- Closes one side of a linear module's top and carries the edge of a thin steel sealing strip. One design serves both sides.
- Datum: module centreline (y 0), bed face (z 0), mid-length (x 0).
- The strip is 80 mm wide and lies at z 61. A magnetic strip, 5 x 1.5 mm, centred at y 37, must hold it down from below.
- Carriage legs run through the middle, out to y 31. The carriage passes above z 61.6.
- Parts underneath reach z 56, out to y 57.5.
- The base offers an upstand, y 60 to 66, top at z 53, with M3 threads at y 63, x 0 and ±248. Its ledge outside that lies at z 45.6, and its side at y 67.5.
- The end plates' rims stand 536 mm apart.
- Chips and dust fall from above. 600 a year.

The cover has the same section everywhere, so it is extruded in 6063-T6, sawn to 535.2 mm and drilled. That leaves 0.4 mm at each end.

Its deck is 2.5 mm thick. Toward the opening it thickens to 3.5 mm, because the magnet's groove takes 1.5 mm; the magnet then lies flush under the strip. The opening's edge is at y 33, 2 mm clear of the carriage legs, and the strip overlaps it by 7 mm.

Over the upstand the section is 8 mm deep. The M3 heads sink into counterbores 5 mm deep, with 3 mm of metal beneath them.

A skirt 1.2 mm thick hangs outside the upstand with 0.3 mm of play and ends 0.4 mm above the ledge. Anything falling on the seam has to turn upward behind the skirt to get in. The outer top edge is rounded to 5 mm. No fit needs masking, so the piece is anodised all over.

CAD program (CadQuery, mm):

```python
"""Side cover."""

import cadquery as cq

BODY_W = 135
BASE_L = 520
END_T = 13
BODY_L = BASE_L + 2 * END_T
HALF_W = BODY_W / 2
SEAM_Z = 46  # lower edge of the side covers
DECK_Z = 61  # their top, on which the strip lies
EDGE_R = 5
UPSTAND_OUT, UPSTAND_Z = 66, 53  # inside the side cover's skirt
RIM_T = 5
COVER_END_PLAY = 0.4
COVER_L = BODY_L - 2 * (RIM_T + COVER_END_PLAY)
COVER_T, COVER_LIP_T, COVER_PLAY = 2.5, 3.5, 0.3
OPENING = 66
COVER_BOSS_IN = 58.5
COVER_SCREW_Y, COVER_SCREW_PITCH, COVER_SCREW_SEAT = 63, 248, 5
MAGNET_Y, MAGNET_W, MAGNET_T = 37, 5, 1.5
LAND_IN = 42
CLEARANCE = {3: 3.4, 4: 4.5, 5: 5.5}
COUNTERBORE = {3: 6, 4: 8, 5: 9.5}

COVER_SCREW_X = [k * COVER_SCREW_PITCH for k in (-1, 0, 1)]


def side_cover_section():
    """In y and z from the foot of its outer face; the second corner is the round edge."""
    groove_in, groove_out = MAGNET_Y - MAGNET_W / 2 - COVER_PLAY, MAGNET_Y + MAGNET_W / 2 + COVER_PLAY
    lip, under, step = DECK_Z - COVER_LIP_T, DECK_Z - COVER_T, COVER_LIP_T - COVER_T
    corners = [(HALF_W, SEAM_Z), (HALF_W, DECK_Z), (groove_out, DECK_Z), (groove_out, DECK_Z - MAGNET_T), (groove_in, DECK_Z - MAGNET_T),
               (groove_in, DECK_Z), (OPENING / 2, DECK_Z), (OPENING / 2, lip), (LAND_IN, lip), (LAND_IN + step, under),
               (COVER_BOSS_IN - step, under), (COVER_BOSS_IN, lip), (COVER_BOSS_IN, UPSTAND_Z),
               (UPSTAND_OUT + COVER_PLAY, UPSTAND_Z), (UPSTAND_OUT + COVER_PLAY, SEAM_Z)]
    return [(y - HALF_W, z - SEAM_Z) for y, z in corners]


cover = (
    cq.Workplane("YZ")
    .polyline(side_cover_section())
    .close()
    .extrude(COVER_L / 2, both=True)
    .faces(">Y")
    .edges(">Z")
    .fillet(EDGE_R)
)

cover = (
    cover.copyWorkplane(cq.Workplane("XY", origin=(0, 0, DECK_Z - SEAM_Z)))
    .pushPoints([(x, COVER_SCREW_Y - HALF_W) for x in COVER_SCREW_X])
    .cboreHole(CLEARANCE[3], COUNTERBORE[3], COVER_SCREW_SEAT)
)

result = cover
```
